The front half of a slope mower holds an alternator bay and, ahead of it, a control box whose side panels stay visible. One removable cover closes both from above. Heights are above the deck, lengths forward from the cover's rear edge.

- Rear support: a level flange at 234, up to 376 wide.
- Control box: 380 wide, from 165 to 425, open on top and in front. Its top edges are at 231 as far as 171, then fall at 12°.
- The alternator bay, from 0 to 165, has no sides of its own. It gives off about 250 W and needs air, but no hand may reach in.
- A toggle latch on each side panel, at 195, hooks over an edge at 217 and pulls down with up to 300 N.
- One M6 thread in the deck, on the centreline at 443.
- Rain, sun, branches. 200 a year.

Two hundred covers a year don't pay for a press tool, so this is one blank of 2 mm DC01, laser cut, folded and powder coated. Reliefs at the crease and the brow let the side flanges fold separately.

It is 386 mm wide, which leaves 1 mm each side of the control box. The top runs level to 171 mm, then slopes at 12° to the nose at 430 mm. A 22 mm foot there takes the M6 bolt.

Beside the alternator the sides reach down to the deck. Farther forward the box has sides of its own, so an 18 mm flange is enough, and the nose closes its open front. Each tall side has 17 slots of 57 x 7 mm. Both sides together open 132 cm² for air, and 7 mm stops a hand. The upper row has one slot fewer, because a notch in the front edge takes its place. The notch leaves an opening of 11 x 47 mm beside the control box, which stops a hand but not a finger. So the notch must end at 162 instead of 154, which leaves 3 mm there and still room for a finger at the latch.

A 10 x 4 mm slot in each flange leaves a strip about 4.5 mm high for the latch to hook.

The part in FreeCAD (millimetres):

```python
"""Hood. The nose points to -y and the rear edge lies at y = -25; z = 0 is the ground, 162 below the deck's top."""

import math
import FreeCAD as App
import Part
from FreeCAD import Vector

CLEAR = {3: 3.4, 4: 4.5, 5: 5.5, 6: 6.6, 8: 9, 10: 11}  # clearance holes
SHEET = 2
DECK_TOP = 162
HOOD_HALF, HOOD_TOP, HOOD_REAR, HOOD_CREASE, HOOD_NOSE, HOOD_SLOPE = 193, 398, -25, -196, -455, 12
HOOD_FOOT, HOOD_FLANGE, NOSE_FLANGE, HOOD_BOLT_Y = 22, 18, 11, -468
NOSE_TOP = HOOD_TOP - (HOOD_CREASE - HOOD_NOSE) * math.tan(math.radians(HOOD_SLOPE))
VENT_ROWS, VENT_PITCH, VENT_W, VENT_L, VENT_Y = ((343, 8), (226, 9)), 15, 7, 57, -62  # each row's height and count; the rearmost slot
LATCH_NOTCH = (-179, 323, 370)  # in each tall side's front edge, beside the latch: y, from z, to z
LATCH_Y = -220
LATCH_Z = 379
LATCH_SLOT = (10, 4)


def line(a, b):
    return Part.LineSegment(a, b).toShape()


def folded(points, thickness):
    """The section, in XY, of a folded sheet whose middle runs through the points."""
    radius, half = 1.5 * thickness, thickness / 2
    points = [Vector(x, y, 0) for x, y in points]
    left = lambda a, b: Vector(a.y - b.y, b.x - a.x, 0).normalize()
    edges = []
    at = points[0] - left(points[0], points[1]) * half
    # out along the sheet's left face, then back along the other one
    for path in (points, points[::-1]):
        start = path[0] + left(path[0], path[1]) * half
        edges.append(line(at, start))
        at = start
        for a, b, c in zip(path, path[1:], path[2:]):
            m, n = left(a, b), left(b, c)
            turn = 1 if m.dot(c - b) > 0 else -1
            centre = b + (m + n) * (turn * radius / (1 + m.dot(n)))
            r = turn * (radius - turn * half)
            begin, middle, end = centre - m * r, centre - (m + n).normalize() * r, centre - n * r
            edges += [line(at, begin), Part.Arc(begin, middle, end).toShape()]
            at = end
        stop = path[-1] + left(path[-2], path[-1]) * half
        edges.append(line(at, stop))
        at = stop
    return Part.Face(Part.Wire(edges))


def vent(y, z):
    """An upright slot through both sides."""
    x, r, h = -HOOD_HALF, VENT_W / 2, (VENT_L - VENT_W) / 2
    a, b, c, d = Vector(x, y - r, z - h), Vector(x, y + r, z - h), Vector(x, y + r, z + h), Vector(x, y - r, z + h)
    outline = Part.Wire([
        Part.Arc(a, Vector(x, y, z - h - r), b).toShape(),
        line(b, c),
        Part.Arc(c, Vector(x, y, z + h + r), d).toShape(),
        line(d, a),
    ])
    return Part.Face(outline).extrude(Vector(2 * HOOD_HALF, 0, 0))


t, flat_half = SHEET, HOOD_HALF - 2 * SHEET
setback = lambda degrees, radius: radius * math.tan(math.radians(degrees / 2))
crease = (HOOD_CREASE + setback(HOOD_SLOPE, t / 2), HOOD_TOP - t / 2)
brow = (HOOD_NOSE + t / 2, NOSE_TOP - setback(90 - HOOD_SLOPE, t / 2))
slope_length = (HOOD_CREASE - HOOD_NOSE) / math.cos(math.radians(HOOD_SLOPE))
# planes across each panel: x across the hood, y out of the panel, z along it toward the nose
top = App.Placement(Vector(0, HOOD_REAR, HOOD_TOP), App.Rotation(Vector(1, 0, 0), 90))
slope = App.Placement(Vector(0, HOOD_CREASE, HOOD_TOP), App.Rotation(Vector(1, 0, 0), 90 + HOOD_SLOPE))
nose = App.Placement(Vector(0, HOOD_NOSE, NOSE_TOP), App.Rotation(Vector(1, 0, 0), 180))
side = HOOD_HALF - t / 2

foot = DECK_TOP + t / 2
width = flat_half - 1
section = folded([(HOOD_REAR, crease[1]), crease, brow, (brow[0], foot), (HOOD_NOSE - HOOD_FOOT, foot)], t)
across = App.Placement(Vector(-width, 0, 0), App.Rotation(Vector(1, 1, 1), 120))  # x to y, y to z, z to x
hood = section.extrude(Vector(0, 0, 2 * width)).transformed(across.toMatrix())
corners = [e for e in hood.Edges
           if abs(e.CenterOfMass.y - (HOOD_NOSE - HOOD_FOOT)) < 0.01 and abs(abs(e.CenterOfMass.x) - width) < 0.01]
hood = hood.makeFillet(8, corners)

# The flanges are parted by bend reliefs at the crease and the brow
flanges = []
for plane, start, end, depth in ((top, 0, HOOD_REAR - HOOD_CREASE - 2, HOOD_TOP - DECK_TOP),
                                 (slope, 2, slope_length - 5, HOOD_FLANGE),
                                 (nose, HOOD_FLANGE + 0.5, NOSE_TOP - DECK_TOP - 6, NOSE_FLANGE)):
    channel = folded([(-side, -depth), (-side, -t / 2), (side, -t / 2), (side, -depth)], t)
    channel = channel.extrude(Vector(0, 0, end - start)).translated(Vector(0, 0, start))
    flanges.append(channel.transformed(plane.toMatrix()))

under_slope = lambda y, depth: (y, HOOD_TOP - (HOOD_CREASE - y) * math.tan(math.radians(HOOD_SLOPE)) - depth / math.cos(math.radians(HOOD_SLOPE)))
# the sloping flanges run on into the nose's corners
ends = (HOOD_NOSE + t + 0.5, HOOD_NOSE + 20)
outline = [under_slope(y, 3 * t) for y in ends] + [under_slope(y, HOOD_FLANGE) for y in ends[::-1]]
for x in (side, -side):
    points = [Vector(x - t / 2, y, z) for y, z in outline]
    flanges.append(Part.Face(Part.makePolygon(points + points[:1])).extrude(Vector(t, 0, 0)))
hood = hood.fuse(flanges).removeSplitter()

cuts = [vent(VENT_Y - k * VENT_PITCH, z) for z, count in VENT_ROWS for k in range(count)]
notch_half = LATCH_NOTCH[0] - HOOD_CREASE
notch = Part.makeBox(2 * HOOD_HALF, 2 * notch_half, LATCH_NOTCH[2] - LATCH_NOTCH[1],
                     Vector(-HOOD_HALF, HOOD_CREASE - notch_half, LATCH_NOTCH[1]))
cuts.append(notch.makeFillet(t, [e for e in notch.Edges if e.BoundBox.XLength > 1]))
cuts.append(Part.makeBox(2 * HOOD_HALF, *LATCH_SLOT, Vector(-HOOD_HALF, LATCH_Y - LATCH_SLOT[0] / 2, LATCH_Z)))  # the latch hooks in here
cuts.append(Part.makeCylinder(CLEAR[6] / 2, t, Vector(0, HOOD_BOLT_Y, DECK_TOP)))
hood = hood.cut(cuts).removeSplitter()

result = hood
Part.show(result)
```
